I need a support for a wooden tread board on a wheeled patient frame, one on each side rail, so 200 a year. Take the midpoint between its two board screws as datum. The screws are 4.8 × 19 mm wood screws, 70 mm either side of the datum, driven up from below into pilot holes 15 mm deep. The rail's upright inner face runs parallel to the screw line, 24.5 mm outboard of it.

The board is 18 mm thick and lies flat on the support, its underside 9 mm above the rail's underside. Nothing may hang lower than the rail, screw heads included. A person of 120 kg may step on the board, with the foot right over one screw or a little ahead of it, so allow the full 1,200 N on one screw point, even at the inboard edge. It is used indoors and gets wiped down.

The part is a flat strip, laser-cut from 5 mm S235 and welded to the rail along its 176 mm straight edge, so it needs no bends or tools. Five millimetres leaves 4 of the 9 mm for the 3.8 mm screw head, and puts 14 mm of screw into the board.

Only the screw points need depth. Each has a lug 43 mm wide that reaches 15 mm past the screw line. Between them a 90 mm notch leaves a 15 mm strip, with 15 mm radii where the lugs begin. With 1,200 N on a lug's inboard edge, the lug sees 1,200 × 24.5 = 29.4 N m where it meets the strip. Over its own 43 × 5 mm that is 164 MPa, 70% of yield. The weld line sees 1,200 × 39.5 = 47.4 N m. The lug's 43 mm alone would yield there, at 265 MPa, but the radius adds 15 mm of width and the strip, spreading the load at 45 degrees, another 15. Over 73 × 5 mm it is 156 MPa, two thirds of yield. The 5.5 mm holes leave the screws some room for the rails' welding error. Paint covers it against damp cleaning.

The model, in build123d:

```python
"""Front ledge."""

import math
from build123d import *

SIDES = (-1, 1)  # left, right
Z = Vector(0, 0, 1)
ON_Z = (Align.CENTER, Align.CENTER, Align.MIN)
WOOD_CLEAR = 5.5
BASE_WIDTH = 825
RAIL_W = 50
RAIL_Y = (BASE_WIDTH - RAIL_W) / 2
RAIL_INNER = RAIL_Y - RAIL_W / 2
LEDGE_T = 5
FLOOR_SCREW_X, FLOOR_SCREW_Y = (-300, -160), 338


def outline(corners, chamfered=False):
    """A flat face through corners (x, y) or (x, y, size); size rounds that corner, or chamfers it."""
    points, edges, ends = [Vector(c[0], c[1]) for c in corners], [], []
    for k, (corner, p) in enumerate(zip(corners, points)):
        size = corner[2] if len(corner) > 2 else 0
        back, ahead = (points[k - 1] - p).normalized(), (points[(k + 1) % len(points)] - p).normalized()
        half = math.radians(back.get_angle(ahead)) / 2
        reach = size if chamfered or not size else size / math.tan(half)
        ends.append((p + back * reach, p + ahead * reach))
        if size:
            crown = p + (back + ahead).normalized() * (size / math.sin(half) - size)
            edges.append(Edge.make_line(*ends[-1]) if chamfered else Edge.make_three_point_arc(ends[-1][0], crown, ends[-1][1]))
    edges += [Edge.make_line(ends[k - 1][1], end[0]) for k, end in enumerate(ends) if (end[0] - ends[k - 1][1]).length > 1e-6]
    face = Face(Wire.combine(edges)[0])
    return face if face.normal_at().Z > 0 else -face


def seat(at, way, toward=None):
    """A place at a point, with its z along way and its x toward another direction."""
    return Location(Plane(origin=at, z_dir=way, x_dir=toward))


def drill(at, way, d, depth):
    with Locations(seat(at, way)):
        Cylinder(d / 2, depth, align=ON_Z, mode=Mode.SUBTRACT)


screw_x = FLOOR_SCREW_X
screw_y = FLOOR_SCREW_Y
hole = WOOD_CLEAR
notch = 90

span, reach = screw_x[1] - screw_x[0], RAIL_INNER - screw_y
half = [(notch / 2, reach - 15, 15), (notch / 2, -15, 6), (span / 2 + 18, -15, 6), (span / 2 + 18, reach)]
with BuildPart() as part:
    extrude(outline(half + [(-x, *rest) for x, *rest in half[::-1]]), LEDGE_T)
    for s in SIDES:
        drill((s * span / 2, 0, 0), Z, hole, LEDGE_T)

result = part.part
```
